Joint between a drone's landing strut and its skid. Datum: the skid's axis, with z up along the strut, which leans 25° from vertical; mm.
- Strut: laminate tube, 28 outside, 25 inside, its end notched to sit on the skid.
- Skid: 28 tube, 494 long, with a 14.2 hole in its upper wall only.
- Inside the skid lies a metal core, 24.8 across, cross-bored 14.2.
- Both joints are permanent.
- Load: half of a 9.8 kg aircraft in a 3 g landing, 144 N vertical, at worst on the skid's end, 247 from the strut.
- Outdoors, wet grass. 300 a year.

The worst landing tries to rock the skid on the strut: 144 N × cos 25° × 247 mm = 32 N m. I count on the neck between the two tubes for all of it, though the notched strut helps, so that neck is a solid 14 mm peg. 32,000 / 269 mm³ gives 119 MPa. As the strut leans, the same landing also twists the peg: 144 N × sin 25° × 247 mm = 15 N m, and 15,000 / 539 mm³ gives 28 MPa of shear. Together that is √(119² + 3 × 28²) = 129 MPa, about half the yield of aluminium 6061-T6.

Everything is round about one axis, so the foot is turned from bar. The peg fits the skid's hole and core with 0.1 mm a side for glue, and ends 10 mm below the skid's axis, short of the undrilled lower wall.

Above the skid the foot widens to 24.8 mm, again with 0.1 mm of glue inside the strut, over a 30 mm length. This upper part is bored to a cup with a 1.4 mm wall: stress is lower on the large diameter, and the cup saves weight. The cup's floor stays thick, about 9 mm at the wall, where the load passes into the peg.

CAD program (FreeCAD, mm):

```python
"""Strut foot."""

import FreeCAD as App
import Part
from FreeCAD import Vector

BOND = 0.1  # glue line
TUBE_WALL = 1.5
LEG_D = 28
LAP = 30  # bonded length inside a leg tube
LEG_PLUG_D = LEG_D - 2 * (TUBE_WALL + BOND)
PEG_D = 14
PEG_END = -10


def turned(*profile):
    """A piece revolved about z from its half section, given as (radius, z)."""
    points = [Vector(radius, 0, z) for radius, z in profile]
    face = Part.Face(Part.makePolygon(points + points[:1]))
    return face.revolve(Vector(0, 0, 0), Vector(0, 0, 1), 360)


FOOT_BORE, FOOT_FLOOR = 22, LEG_D / 2 + 9

r, peg, seat = LEG_PLUG_D / 2, PEG_D / 2, LEG_D / 2 + BOND

result = turned(
    (0, PEG_END),
    (peg - 0.5, PEG_END),
    (peg, PEG_END + 0.5),
    (peg, seat),
    (r, seat),
    (r, seat + LAP - 0.5),
    (r - 0.5, seat + LAP),
    (FOOT_BORE / 2, seat + LAP),
    (FOOT_BORE / 2, FOOT_FLOOR),
    (0, FOOT_FLOOR - 0.3 * FOOT_BORE),
)
Part.show(result)
```
